We need 400 dummy eyepieces a year for a display microscope, two on each. Visitors see them close up and handle them, but no image has to form.

Each fits a plain bore 23.5 mm in diameter and 14 mm deep, square to the flat end of the head, and must seat against that end. The standard sleeve is 23.2 mm in diameter. The two bores are 66 mm apart, and fingers should pass between the eyepieces. At the eye end each carries a glass lens of 24 mm nominal diameter, 23.9 mm over its edge and 3 mm thick, protected from knocks. Eyepieces and lenses are glued in, so that they stay put when handled. Staff wipe them with 70% ethanol.

Everything here is round about one axis, so I turn it from aluminium 6061 bar and anodise it black, which stands up to wiping.

The sleeve is 23.2 mm in diameter and 12 mm long, so the collar seats 2 mm before the sleeve could touch bottom. The collar is 44 mm across, which leaves 22 mm between the pair for fingers. Above it the barrel steps in and out down to 35 mm at the rim, as on a working eyepiece, and ends 48 mm from the seat.

An 18 mm bore runs right through and leaves a 2.6 mm sleeve wall. The lens sits in a 24 mm counterbore on a ledge 3 mm wide. Its outer face is 4 mm below the rim, and the mouth flares to 30 mm. Epoxy holds the lens on its ledge and the sleeve in its bore, as both are loose fits; once cured, it stands up to the wiping too.

CAD program (OpenSCAD, mm):

```openscad
// Eyepiece.

$fn = 96;

EYEPIECE_L = 48;
EYE_BORE = 18;
LENS_D = 24;
SLEEVE_D = 23.2;  // standard eyepiece sleeve
SLEEVE_L = 12;
EYEPIECE_RIBS = [
    [22, 0], [22, 12], [20, 14], [20, 16], [21, 17], [21, 24], [18.5, 26.5], [18.5, 29], [19.5, 30], [19.5, 36],
    [17.5, 38], [17.5, 40], [18.5, 41], [18.5, EYEPIECE_L - 1], [17.5, EYEPIECE_L]
];

seat = EYEPIECE_L - 7;
inside = [
    [15, EYEPIECE_L], [LENS_D / 2, EYEPIECE_L - 3], [LENS_D / 2, seat], [EYE_BORE / 2, seat], [EYE_BORE / 2, -SLEEVE_L]
];

module turned(points) {
    rotate_extrude() polygon(points);
}

turned(concat([[SLEEVE_D / 2, -SLEEVE_L], [SLEEVE_D / 2, 0]], EYEPIECE_RIBS, inside));
```
